- Job: cover two neighbouring propellers of a small quadcopter so that a palm pressing on top with 5 N can't touch the blades. It must come off for propeller changes.
- Datum: x outboard from the aircraft's middle, y forward, z up from the table. Rotor axes at x 49, y ±37.
- Propellers: swept radius 30.5, nothing above z 19.3; blade tops reach about z 19.
- Rings: outside radius 37.7, crest z 19.3 at radius 35.6. The inner bell mouth falls to radius 32 at z 15.
- Each ring's underside has flats at z 10.6, 10° wide, at -55°, 23° and 100° about the front rotor from +x, mirrored for the rear one.
- The front ring widens into the body between 160° and 280°; the rear mirrors it.
- The body stands higher than the rings: its shoulders, at x 11 to 13, are at about z 39 beside the front rotors and z 29 beside the rear ones.
- Between the rings, a 2.2 mm hole at x 46.6, y 0 in a surface at z 19.3.
- The other side's rings are this pair turned half round.
- Room: x up to 97, y within ±85.
- Indoor knocks and 1 m falls; 200,000 a year.

A palm must stay off the blades, yet the cover has to snap on and off, so I mould it in PA6, which is tough and springy. The shape is symmetrical front to back, so one mould serves both sides.

The bars are 1.5 wide and 2.2 deep on a shallow dome that tops out at z 26. A part hoop of 35 mm stands over each rotor, its underside at about z 22.7. I estimate 2.3 N per mm there. The 5 N palm then moves it 2.2 mm and leaves about 1.5 mm, which needs testing.

No bar crosses the inboard part of either propeller: from the long bar to the ring the opening is 28 mm wide. A flat palm rests there on the long bar and the body's shoulder, and how far it sags between them belongs in the same test. A finger can still reach the blades, so the aircraft needs a warning to keep fingers away until the propellers stand still.

A 1.1 mm rim wraps each ring with 0.2 mm play. Six barbs reach 0.7 mm inward under the flats. The rim is notched above each barb, so the mould reaches it without a slide. Lips under the bar ends reach into the bell mouth, and a 2 mm peg enters the hole; together they stop the grille sliding off its barbs.

The part in CadQuery (millimetres):

```python
"""Grille."""

import math
import cadquery as cq

ROTOR_X, ROTOR_Y = 49, 37
DRAFT = 1
LOW, SEAM, RING_TOP = 10.6, 15, 19.3  # the rings' underside, the foot of their bell mouth, their crest
DUCT_R, RING_R = 32, 37.7
RING_LIP = 3.6
RING_SHOULDER = 2.1
BAR, BAR_DEEP, DOME_TOP, DOME_R = 1.5, 2.2, 26, 146
RIM_IN, RIM_R, RIM_LOW, RIM_T, RIM_PLAY = 35.9, 39, 14.2, 1.1, 0.2
RIM_FROM, RIM_TO, BAR_END = -78, 113, 111
HOOP_R, SPOKES, LONG_BAR_X, NODE_Y = 17.5, (56, -33), 46, 35.5
CLIPS, CLIP_ARC, CLIP_NOTCH, BARB, CATCH = (-55, 23, 100), 8, 10, 0.8, LOW - 0.15
BRIDGE_TOP, BRIDGE_END = 22.3, 63.4
LIP_R = 32.6  # a lip under each bar's end reaches into the bell mouth
PEG_X, PEG_D, PEG_LOW = 46.6, 2, 17  # a peg under the bridge enters the hole between the rings
FRONT_RIGHT = cq.Vector(ROTOR_X, ROTOR_Y, 0)


def lean(height, angle=DRAFT):
    return height * math.tan(math.radians(angle))


def polar(radius, angle):
    return cq.Vector(radius * math.cos(math.radians(angle)), radius * math.sin(math.radians(angle)), 0)


def radial(angle, origin=cq.Vector(0, 0, 0)):
    """The upright plane through a rotor's axis: u is the radius, v the height."""
    return cq.Workplane(cq.Plane(origin, polar(1, angle), polar(1, angle - 90)))


def post(at, d, z0, z1, angle=0.5):
    """A round post or core pin, d across at z0 and narrowing toward z1 by its draft."""
    height = abs(z1 - z0)
    cone = cq.Solid.makeCone(d / 2, d / 2 - lean(height, angle), height, cq.Vector(*at, z0), cq.Vector(0, 0, z1 - z0))
    return cq.Workplane(obj=cone)


def rib(at, width, length, z0, z1, angle=0.5):
    """A drafted block, width x length at z0 and narrowing toward z1."""
    foot = cq.Plane(cq.Vector(*at, z0), cq.Vector(1, 0, 0), cq.Vector(0, 0, z1 - z0))
    return cq.Workplane(foot).rect(width, length).extrude(abs(z1 - z0), taper=angle)


def oval(t):
    return math.sqrt(1 - (1 - min(max(t, 0), 1)) ** 2)


def dome(radius):
    return DOME_TOP - DOME_R + math.sqrt(DOME_R**2 - radius**2)


def rim_body(grow, start, arc, lip=RIM_IN):
    """All inside the rim's inner face (grow 0) or outer face (grow RIM_T), about the front right rotor."""
    crest, wide, high = DUCT_R + RING_LIP, RING_SHOULDER + RIM_PLAY + grow, RING_TOP - SEAM + 0.08 + grow
    low = RIM_LOW if lip else RIM_LOW - 1
    turn = math.degrees(math.acos((lip - crest) / wide)) if lip else 90
    body = radial(start, FRONT_RIGHT).moveTo(crest + wide, SEAM).ellipseArc(wide, high, 0, turn)
    if not lip:
        body = body.hLineTo(crest - 4)
    return body.vLineTo(low).hLineTo(crest + wide + 0.02).close().revolve(arc, (0, 0), (0, 1))


def clip_window(angle, arc, low, grow=0):
    """The room over a clip's barb, which the mould reaches through the notch in the rim."""
    inside, land, low = RING_R + RIM_PLAY + grow, RING_TOP - 1.6 - grow, low - grow
    return (
        radial(angle - arc / 2 - grow, FRONT_RIGHT)
        .polyline([(RIM_IN - 1, low), (inside - 0.08, low), (inside + 0.06, land), (RIM_R + 1, land), (RIM_R + 1, DOME_TOP), (RIM_IN - 1.5, DOME_TOP)])
        .close()
        .revolve(arc + 2 * grow, (0, 0), (0, 1))
    )


def grille_bars():
    hub, node = FRONT_RIGHT, cq.Vector(LONG_BAR_X, NODE_Y, 0)
    end = hub + polar(RING_R + 1, BAR_END)
    lines = [(cq.Vector(LONG_BAR_X, -1, 0), node), (node, end), (node, hub), *((hub, hub + polar(RING_R + 1, angle)) for angle in SPOKES)]
    plan = (
        cq.Sketch()
        .push([cq.Location(hub, cq.Vector(0, 0, 1), 180)])
        .circle(HOOP_R + BAR / 2)
        .circle(HOOP_R - BAR / 2, mode="s")
        .reset()
        .polygon([(0, 0), (LONG_BAR_X, 0), (node.x, node.y), (end.x, end.y), (0, end.y), (0, 0)], mode="s")  # the hoop stays outboard of the long bar
    )
    for a, b in lines:
        run = b - a
        plan = plan.push([(a.x + run.x / 2, a.y + run.y / 2)]).slot(run.Length, BAR, math.degrees(math.atan2(run.y, run.x)))
    plan = plan.reset().clean()
    bars = (
        cq.Workplane("XY", origin=(0, 0, SEAM))
        .placeSketch(plan)
        .extrude(DOME_TOP)
        .edges("|Z")
        .filter(lambda e: math.hypot(e.Center().x - ROTOR_X, e.Center().y - ROTOR_Y) < HOOP_R + BAR)
        .fillet(BAR / 3)  # the inside corners
    )
    bars = bars.intersect(cq.Workplane("YZ", origin=(ROTOR_X, ROTOR_Y, DOME_TOP - DOME_R)).sphere(DOME_R))
    bars = bars.faces("%SPHERE").edges().fillet(BAR / 3)
    # the underside, and the knee down to the rim
    knee, foot, rest = RIM_IN - 0.3, RIM_IN - 1, RING_TOP + 0.15
    under = (
        radial(180, FRONT_RIGHT)
        .moveTo(0, DOME_TOP - BAR_DEEP)
        .threePointArc((foot / 2, dome(foot / 2) - BAR_DEEP), (foot, dome(foot) - BAR_DEEP))
        .lineTo(foot + 0.1, rest)
        .lineTo(RING_R - 0.3, rest)
        .radiusArc((knee, dome(knee) + 0.1), -3)
        .lineTo(knee, DOME_TOP)
        .lineTo(RIM_R + 3, DOME_TOP)
        .lineTo(RIM_R + 3, LOW)
        .lineTo(0, LOW)
        .close()
        .revolve(360, (0, 0), (0, 1))
    )
    return bars.cut(under)


def bar_lip(angle):
    """The lip under a bar's end. It follows the bell mouth, so that the ring lies between it and the rim."""
    mouth_line = [(r, SEAM + (RING_TOP - SEAM) * oval((r - DUCT_R) / RING_LIP) + 0.12) for r in (LIP_R + 0.6, LIP_R + 1.4, DUCT_R + RING_LIP - 0.3)]
    lip = (
        radial(0)
        .spline(mouth_line)
        .lineTo(mouth_line[-1][0], RING_TOP + 1.3)
        .lineTo(LIP_R - 0.15, RING_TOP + 1.3)
        .lineTo(LIP_R, mouth_line[0][1])
        .close()
        .extrude(BAR, both=True)
        .intersect(rib((LIP_R, 0), 10, BAR - 0.2, RING_TOP + 1.4, SEAM, 2))
    )
    return lip.rotate((0, 0, 0), (0, 0, 1), angle).translate((ROTOR_X, ROTOR_Y, 0))


def make_grille():
    """The right grille; turned half round it is the left one."""
    inside, end = RING_R + RIM_PLAY, FRONT_RIGHT + polar(RING_R + 1, BAR_END)
    skew = math.degrees(math.atan2(end.y - NODE_Y, end.x - LONG_BAR_X)) - BAR_END  # the long bar's end against the radius
    grille = rim_body(RIM_T, RIM_FROM, RIM_TO - RIM_FROM).union(grille_bars())

    # over the waist between the rings
    start, step = LONG_BAR_X - BAR, BRIDGE_END - 7
    bridge = (
        cq.Workplane("XZ")
        .moveTo(BRIDGE_END - 0.3, RING_TOP - 0.8)
        .lineTo(BRIDGE_END, RIM_LOW)
        .lineTo(step, RIM_LOW)
        .lineTo(step - 0.2, RING_TOP + 0.1)
        .lineTo(start, RING_TOP + 0.1)
        .lineTo(start + 0.1, BRIDGE_TOP)
        .lineTo(ROTOR_X + 3, BRIDGE_TOP)
        .tangentArcPoint((BRIDGE_END - 0.3, RING_TOP - 0.8), relative=False)
        .close()
        .extrude(-6)
        .cut(post((ROTOR_X, ROTOR_Y), 2 * RIM_IN - 2.6, SEAM - 2, DOME_TOP, -3))
    )
    grille = grille.union(bridge).cut(rim_body(0, 180, 360, 0))

    for angle in SPOKES:
        grille = grille.union(bar_lip(angle))
    grille = grille.union(bar_lip(BAR_END).rotate((end.x, end.y, 0), (end.x, end.y, 1), skew))

    for angle in CLIPS:
        clip = (
            radial(-CLIP_ARC)
            .polyline([(inside - 0.15, RIM_LOW + 0.3), (inside - 0.15, CATCH), (RING_R - BARB, CATCH), (RING_R - BARB, CATCH - 0.4), (inside - 0.1, CATCH - 1.3),
                       (RIM_R - 0.2, CATCH - 1.3), (RIM_R - 0.05, RIM_LOW + 0.3)])
            .close()
            .revolve(2 * CLIP_ARC, (0, 0), (0, 1))
            .intersect(rib((RING_R, 0), 10, RIM_R * math.radians(CLIP_ARC), SEAM, CATCH - 2, 2))
        )
        grille = grille.union(clip.rotate((0, 0, 0), (0, 0, 1), angle).translate((ROTOR_X, ROTOR_Y, 0)))
        grille = grille.cut(clip_window(angle, CLIP_NOTCH, CATCH))

    grille = grille.intersect(cq.Workplane("XY").box(200, 100, 100, centered=(True, False, True)))
    grille = grille.mirror("XZ", union=True)
    grille = grille.cut(rib((ROTOR_X + 2.8, 0), 6.4, 2.2, RING_TOP, BRIDGE_TOP - 1.2, 2))  # the bridge is cored out
    peg = post((PEG_X, 0), PEG_D, RING_TOP + 0.3, PEG_LOW, DRAFT).edges("<Z").chamfer(0.4)
    return grille.union(peg)


result = make_grille()
```
